Fingers reach into a recess in the top shell of a pool robot to lift it; this part closes that recess from below and anchors the retrieval line. Take the robot's vertical axis and the shell's flat seam as datum. The opening runs between an outer arc through (±63, −122.3) and (0, −127) and an inner arc through (±49, −95.5) and (0, −104), its corners rounded by 6 and 16 mm; the shell's wall round it is 2.2 mm thick. Two shell bosses for 2.9 mm screws end on the seam at (±67, −113). Fingertips need 25 mm below the seam, and 40 mm are free. A knotted 3.5 mm line leaves upward at (−45, −116) and may pull with 50 N. Sun and chlorinated water; 50,000 a year.

I make a cup 27 mm deep inside, injection moulded in ASA because it faces the sun. Walls and floor are 2.2 mm, so the rim matches the shell's wall at the seam. The sides lean 2° to leave the mould, and the outer bottom edge is rounded by 6 mm.

The line passes a 4 mm hole and is knotted under the floor. Its pull therefore presses the cup's rim against the shell, and the two screws only keep the cup in place. They go through flat ears, 2.2 mm thick and 10 mm wide, with 3.2 mm holes.

Near the hole the floor is about 23 mm wide. As a clamped strip of that length and width it sees 50 × 23 / 8 = 144 N·mm. With the hole taken out its modulus is 19 × 2.2² / 6 = 15.3 mm³, which gives about 9 MPa. ASA carries that easily.

The model, in CadQuery:

```python
"""Pocket cup. Heights count up from the pool floor, so the shell's seam lies at z = 99; x and y start on the robot's vertical axis."""

import cadquery as cq

SCREW_HOLE = 3.2
POCKET_OUT, POCKET_IN, POCKET_HALF = 127, 104, 60
POCKET_SEAM, POCKET_FLOOR, POCKET_WALL = 99, 72, 2.2
POCKET_SCREWS = [(-67, -113), (67, -113)]
LINE_D, LINE_HOLE = 3.5, (-45, -116)


def pocket_outline(by=0):
    lip, root = (POCKET_HALF + 3, 4.7 - POCKET_OUT), (POCKET_HALF - 11, 8.5 - POCKET_IN)
    wire = (
        cq.Workplane("XY")
        .moveTo(-lip[0], lip[1])
        .threePointArc((0, -POCKET_OUT), lip)
        .lineTo(*root)
        .threePointArc((0, -POCKET_IN), (-root[0], root[1]))
        .close()
        .val()
    )
    wire = wire.fillet2D(6, cq.Workplane(wire).vertices("<Y").vals())
    wire = wire.fillet2D(16, cq.Workplane(wire).vertices(">Y").vals())
    return wire.offset2D(by)[0] if by else wire


def pocket_body(inset):
    depth = POCKET_SEAM - (POCKET_FLOOR - POCKET_WALL + inset)
    return (
        cq.Workplane("XY")
        .newObject([pocket_outline(POCKET_WALL - inset)])
        .toPending()
        .extrude(-depth, taper=2)
        .faces("<Z")
        .edges()
        .fillet(6 - inset)
        .translate((0, 0, POCKET_SEAM))
    )


part = pocket_body(0)
for x, y in POCKET_SCREWS:
    lug = (
        cq.Workplane("XY", origin=(x * 0.9, y, POCKET_SEAM))
        .slot2D(abs(x) * 0.2 + 10, 10)
        .extrude(-POCKET_WALL)
    )
    part = part.union(lug)
part = part.cut(pocket_body(POCKET_WALL))

screw_holes = (
    cq.Workplane("XY", origin=(0, 0, POCKET_SEAM - 3))
    .pushPoints(POCKET_SCREWS)
    .circle(SCREW_HOLE / 2)
    .extrude(3)
)
part = part.cut(screw_holes)

# the line is knotted under this hole
line_hole = (
    cq.Workplane("XY", origin=(0, 0, POCKET_FLOOR - 3))
    .moveTo(*LINE_HOLE)
    .circle((LINE_D + 0.5) / 2)
    .extrude(4)
)
part = part.cut(line_hole)

result = part
```
